120 a year, two on each robot.

- Holds an equipment box off the side of the robot's inner frame and lets three 3 mm cables through.
- Datum: the frame's outer wall at x = 0, on the centre of the cable passage.
- Frame wall, 3 mm steel: four 6.6 mm holes at y = ±21, z = ±18.5, and a 24 mm cable hole.
- Box wall, 3 mm steel, at x = 50: the same holes. M6 × 16 screws come from inside both walls.
- Hull skin: passes between the two, with an opening 64 mm wide and 61 high on its outer face. The skin slopes and is cut square to its surface, so only 58.9 mm of that height is clear, from z = -29.6 to 29.3. It needs an even, smooth surface for a foam collar at least 1.5 mm thick.
- Load: 300 N down, 131 mm beyond the box's inner wall.
- The box end is wet, the frame end must stay dry.

This arm is a seal face as much as a support, so I make it a plain block: 50 mm long, 60 wide and 55 high. That leaves 2 mm at the sides, 1.8 above and 2.1 below for the foam, on flat faces without steps.

The load acts 181 mm from the frame, which makes 54 N m. Over screw rows 37 mm apart, the two upper screws pull 54,300 / 37 / 2 = 730 N each, little for an M6.

Each end has four M6 threads, 15 mm deep, for the 13 mm of screw that passes the wall. They are blind: the drill stops at 17 mm from each end, so 16 mm of solid metal keeps water from following a thread into the hull. Only the 24 mm cable bore goes through, and a slit plug closes it.

It is milled from 6061-T6 bar and tapped from both ends. At about 0.4 kg, hollowing it further isn't worth the work.

The model, in build123d:

```python
"""Box arm. Spaces a side box from the saddle, which is the robot's inner frame, and passes its cables. Its threads are blind, so that none leads into the hull.

Drawn in the robot's place: the brief's datum lies at x = 150, y = 0, z = 372.5.
"""

from build123d import *

PITCH = {3: 0.5, 4: 0.7, 5: 0.8, 6: 1, 8: 1.25}
TAP_DRILL = {3: 2.5, 4: 3.3, 5: 4.2, 6: 5, 8: 6.8}
SADDLE_HALF = 150
BOX_IN = 200
BOX_ARM_HALF, BOX_ARM_Z, BOX_ARM_BORE, BOX_ARM_THREAD = 30, (345, 400), 24, 15
BOX_SCREWS = [(y, z) for y in (-21, 21) for z in (354, 391)]
DOWN = (Align.CENTER, Align.CENTER, Align.MAX)
CENTRE = [(0, 0)]


def beside(x, side=1):
    """Looks to +x with axes y and z, or for side -1 to -x with axes -y and z."""
    return Plane((x, 0, 0), (0, side, 0), (side, 0, 0))


def on(plane, spots=CENTRE):
    return [plane.location * Pos(u, v) for u, v in spots]


def outline(corners, plane=Plane.XY):
    """A face through corners (u, v), or (u, v, radius) where they are rounded."""
    with BuildSketch(plane) as shape:
        Polygon(*[corner[:2] for corner in corners], align=None)
        for u, v, radius in (corner for corner in corners if len(corner) == 3):
            fillet(shape.vertices().sort_by_distance((u, v, 0))[0], radius)
    face = shape.sketch.face()
    return face if face.normal_at().dot(plane.z_dir) > 0 else -face


def slab(plane, u, v, radius=0):
    """A rectangle from u[0] to u[1] and from v[0] to v[1]."""
    return outline([(a, b, radius)[:3 if radius else 2] for a, b in ((u[0], v[0]), (u[1], v[0]), (u[1], v[1]), (u[0], v[1]))], plane)


def drill(plane, spots, diameter, depth):
    with Locations(*on(plane, spots)):
        Cylinder(diameter / 2, depth, align=DOWN, mode=Mode.SUBTRACT)


def tap(plane, spots, size, depth):
    """A blind thread; its drill goes two pitches further."""
    drill(plane, spots, size, depth)
    drill(plane, spots, TAP_DRILL[size], depth + 2 * PITCH[size])


reach = BOX_IN - SADDLE_HALF
with BuildPart() as arm:
    extrude(slab(beside(SADDLE_HALF), (-BOX_ARM_HALF, BOX_ARM_HALF), BOX_ARM_Z), reach)
    for end in (beside(BOX_IN), beside(SADDLE_HALF, -1)):
        tap(end, BOX_SCREWS, 6, BOX_ARM_THREAD)
    drill(beside(BOX_IN), [(0, sum(BOX_ARM_Z) / 2)], BOX_ARM_BORE, reach)

result = arm.part
```
